The shaft of a 60,000 rpm motor spindle carries tool, bearings and magnets, with 0.056 Nm of torque, 50 N sideways on the tool 16 mm ahead of its front end, and 3.8 kN from the collet nut. From that end it takes a collet (6 degrees a side, 9.5 mm at the mouth, 10.7 mm deep) with 6 mm shanks reaching 15 mm in, an M12x0.75 nut whose thread ends at 5.3 mm and must travel 1.5 mm further, a 12 mm spanner 2.5 mm thick ahead of 12 mm, and a cap bored 13.5 mm from 12.1 mm and 15 mm from 14.7 to 17.2 mm. Behind 17.7 mm, all fitted from the tail, come a clamped stack of 12 mm bore to 64.2 mm with its M12x0.5 locknut (5 mm), a 7 mm bore balance ring at 78.7 mm, 6.6 mm bore magnets from 82.7 to 122.7 mm, a 6.5 mm bore ring (4 mm), and a 5 mm bore bearing from 134.7 to 138.7 mm with its M5x0.5 locknut (5 mm).

Since the stack comes on from the tail, diameters fall that way from a 14.5 mm collar: 12, 10.5, 7.02, 6.52, 6.4 and 5 mm. The two balance rings slide freely until they reach their own seats, where they press on with 0.02 mm.

Stainless 420 is turned, hardened and ground, with reliefs at the shoulders for the wheel and a centre hole in the tail. The journal is cut back to 11.9 mm between the bearing seats.

The socket continues behind the taper at 6.8 mm, to 18.5 mm deep, so 6 mm shanks clear it. Flats 12 mm apart are milled on the 13 mm nose.

Lengthwise, the weakest place under the nut's pull is the 11 mm relief behind the nose thread. Around the taper it has 40.6 mm² left, so 3.8 kN gives at most 94 MPa. Bending from the tool adds about 12 MPa.

The model, in FreeCAD:

```python
"""Shaft."""

from math import hypot, radians, tan
import FreeCAD as App
import Part
from FreeCAD import Vector

BODY_D = 30
EDGE = 0.2
JOURNAL = 12
FRONT_W = 5
TAIL = 5
REAR_W = 4
BEARING_X, SPACER_L, REAR_BEARING_X = 29.5, 30, 140
SPACER_X = BEARING_X + FRONT_W
SHOULDER_X = SPACER_X + SPACER_L + FRONT_W
INNER_LAND = 14.5
SPACER_LAND = 5
GAUGE_D = 9.5
GAUGE_X = 5.3
TAPER, HEAD_TAPER = 2 * tan(radians(6)), 2 * tan(radians(30))
M12 = 12
NOSE_D = 13
RECESS_Z = 1.3
RECESS_W = 0.8
LIP_W = 0.7
LIP_END = RECESS_Z + RECESS_W + LIP_W
POISE_W = 1
NUT_THREAD_Z = LIP_END + POISE_W
NUT_THREAD_END = 10.6
NUT_TRAVEL = GAUGE_X - NUT_THREAD_Z
CORE_X, CORE_L = 88, 40
BALANCE_BORE, FRONT_BALANCE_BORE, BALANCE_L, BALANCE_FIT = 6.5, 7, 4, 0.02
COLLAR_X = 20.5
LABYRINTH_X = 23
SHAFT_FLATS, SHAFT_FLAT_Z, SHAFT_FLAT_W = 12, 8.4, 3.5
SOCKET_D, SOCKET_L, SOCKET_POINT, CENTRE_D = 6.8, 18.5, tan(radians(20)), 2.5
LOCKNUT_L, TAIL_NUT_L = 5, 5
ROTOR_FIT, FRONT_FIT, STEM_D, NECK_D = BALANCE_BORE + BALANCE_FIT, FRONT_BALANCE_BORE + BALANCE_FIT, 10.5, 6.4
NOSE_Z, COLLAR_Z, JOURNAL_Z = NUT_THREAD_END + NUT_TRAVEL - GAUGE_X, COLLAR_X - GAUGE_X, LABYRINTH_X - GAUGE_X
LOCK_Z, MAGNET_Z, TAIL_Z = SHOULDER_X - GAUGE_X, CORE_X - GAUGE_X, REAR_BEARING_X - GAUGE_X
LOCK_END, ROTOR_Z, ROTOR_END = LOCK_Z + LOCKNUT_L + 0.5, MAGNET_Z - BALANCE_L, MAGNET_Z + CORE_L + BALANCE_L
SHAFT_L = TAIL_Z + REAR_W + TAIL_NUT_L + 0.2
NOSE_RELIEF = (11, NOSE_Z - 1.2, 1.2)
JOURNAL_RELIEF = (11.9, SPACER_X + SPACER_LAND - GAUGE_X, SPACER_L - 2 * SPACER_LAND)  # between the bearings' seats
SHAFT_RELIEFS = [(11.6, JOURNAL_Z, 1), (11.3, LOCK_Z - 0.5, 1), (4.7, TAIL_Z, 1), (4.3, TAIL_Z + REAR_W - 0.5, 1)]
SOCKET = [(GAUGE_D, 0), (SOCKET_D, (GAUGE_D - SOCKET_D) / TAPER)]
ROTOR_SEATS = [(FRONT_FIT, ROTOR_Z), (FRONT_FIT, MAGNET_Z - 0.4), (ROTOR_FIT, MAGNET_Z), (ROTOR_FIT, ROTOR_END),
               (NECK_D, ROTOR_END + 0.3), (NECK_D, TAIL_Z), (TAIL, TAIL_Z)]
SHAFT = ([(M12, 0, 0.5), (M12, NOSE_Z), (NOSE_D, NOSE_Z, 0.1), (NOSE_D, COLLAR_Z), (INNER_LAND, COLLAR_Z, 0.1),
          (INNER_LAND, JOURNAL_Z, 0.1), (JOURNAL, JOURNAL_Z), (JOURNAL, LOCK_END - 0.5), (STEM_D, LOCK_END),
          (STEM_D, ROTOR_Z, EDGE), *ROTOR_SEATS, (TAIL, SHAFT_L, 0.4)],
         [*SOCKET, (SOCKET_D, SOCKET_L), (0, SOCKET_L + SOCKET_D / 2 * SOCKET_POINT),
          (0, SHAFT_L - CENTRE_D / HEAD_TAPER), (CENTRE_D, SHAFT_L)])


def chamfered(section):
    """The outside and the inside of a section, with two points in place of each chamfered corner."""
    outside, inside = section
    loop, corners = outside + inside[::-1], []
    for k, (d, z, *size) in enumerate(loop):
        legs = [(p[0] - d, p[1] - z) for p in (loop[k - 1], loop[(k + 1) % len(loop)])]
        corners.append([(d + c * u / hypot(u / 2, w), z + c * w / hypot(u / 2, w)) for c in size for u, w in legs] or [(d, z)])
    return sum(corners[:len(outside)], []), sum(corners[len(outside):], [])[::-1]


def half_section(section):
    outside, inside = chamfered(section)
    points = [Vector(d / 2, 0, z) for d, z in outside + inside[::-1]]
    return Part.Face(Part.makePolygon(points + points[:1]))


def groove(d, z, width):
    base = Vector(0, 0, z)
    return Part.makeCylinder(BODY_D, width, base).cut(Part.makeCylinder(d / 2, width, base))


def flats(across, z, width):
    """Spanner flats from z on; the first faces +x."""
    depth = 2
    notch = Part.makeBox(depth, BODY_D, width, Vector(across / 2, -BODY_D / 2, z))
    return [notch, notch.rotated(Vector(0, 0, 0), Vector(0, 0, 1), 180)]


shaft = half_section(SHAFT).revolve(Vector(0, 0, 0), Vector(0, 0, 1), 360)
for relief in (NOSE_RELIEF, JOURNAL_RELIEF, *SHAFT_RELIEFS):
    shaft = shaft.cut(groove(*relief))
for notch in flats(SHAFT_FLATS, SHAFT_FLAT_Z, SHAFT_FLAT_W):
    shaft = shaft.cut(notch)

result = shaft.removeSplitter()
Part.show(result)
```
